In a small gyroscope, a 134 g rotor hangs at 4,000 rpm under a 6 mm thick wooden crossbar, and this part carries the rotor's two ball bearings (4 × 9 × 4 mm) and supports the motor above. Taking heights from the crossbar's top face, the lower bearing's underside must lie at -9.5 mm and the upper one's at -1 mm, the crossbar has an 11 mm hole on the spin axis, a motor collar with an 11.1 mm bore stands at +4 mm and must be centred, and two M3 screws 17 mm apart pass up through everything into the motor. A knock puts 0.42 N m across the bearings, the spindle's 8.4 mm head turns just above the upper one, and five are needed a year.

A knock of 0.42 N m on bearings 8.5 mm apart loads each with 49 N. Seats in wood would soon work loose, so one turned aluminium piece holds both.

Its 10.9 mm barrel passes through the crossbar's hole. A 26 mm flange, 4 mm thick, rests on the top face and spreads the motor's clamp over the wood. Above it a 2 mm register of the same 10.9 mm centres the collar.

The seats are 8.988 mm, a light press on the outer rings. Between them the bore narrows to 7.6 mm and leaves two shoulders, which set the bearings' heights. The upper seat runs on to the top, so the spindle's head has 0.3 mm of room all round. The wall round a seat is just under 1 mm, and the seat pressure is only 49 / (9 × 4) = 1.4 MPa.

Barrel, flange and lower seat are cut in one chucking. The upper seat and register follow with the barrel in a collet, so that both seats share an axis. The two 3.4 mm screw holes come last.

The model, in CadQuery:

```python
"""Motor pad. Its barrel passes through the crossbar and seats the spindle's two bearings; its register centres the collar. z = 0 is the barrel's lower end."""

import cadquery as cq

GIMBAL_Z = 105
THICK_PLY = 6
M3_CLEAR = 3.4
LEAD_IN = 0.3
SEAT_PRESS = 0.012
FLAT_Z = 3
BAR_Z = GIMBAL_Z + FLAT_Z
BAR_TOP = BAR_Z + THICK_PLY
MOTOR_PAD_D = 26
MOTOR_PAD_T = 4
MOTOR_PITCH = 17
DISC_TOP = 97
NECK_H = 7
RING_BOSS_H = 0.5
HUB_H = NECK_H + RING_BOSS_H
SPINDLE_Z = DISC_TOP + HUB_H
SPINDLE_BEARING, BEARING_SPAN = (4, 9, 4), 8.5  # 684
BARREL_SEAT_D, BARREL_BORE, PAD_REGISTER = 11, 7.6, 2  # the motor pad's barrel holds both bearings, and stands in the crossbar
BARREL_D = BARREL_SEAT_D - 0.1


def half_section(points):
    """A half section of (radius, z) corners, to revolve about z."""
    return cq.Workplane("XZ").polyline(points).close()


PAD_FACE = BAR_TOP - SPINDLE_Z
BARREL_TOP = PAD_FACE + MOTOR_PAD_T + PAD_REGISTER

seat, barrel, bore, c = (SPINDLE_BEARING[1] - SEAT_PRESS) / 2, BARREL_D / 2, BARREL_BORE / 2, LEAD_IN
width, top = SPINDLE_BEARING[2], PAD_FACE + MOTOR_PAD_T
pad = (
    half_section([(seat + c, 0), (barrel - c, 0), (barrel, c), (barrel, PAD_FACE), (MOTOR_PAD_D / 2, PAD_FACE), (MOTOR_PAD_D / 2, top), (barrel, top),
                  (barrel, BARREL_TOP - c), (barrel - c, BARREL_TOP), (seat + c, BARREL_TOP), (seat, BARREL_TOP - c), (seat, BEARING_SPAN),
                  (bore, BEARING_SPAN), (bore, width), (seat, width), (seat, c)])
    .revolve(360, (0, 0, 0), (0, 1, 0))
    .faces(">Z").workplane(origin=(0, 0, 0))
    .pushPoints([(0, -MOTOR_PITCH / 2), (0, MOTOR_PITCH / 2)])
    .hole(M3_CLEAR)
)

result = pad
```
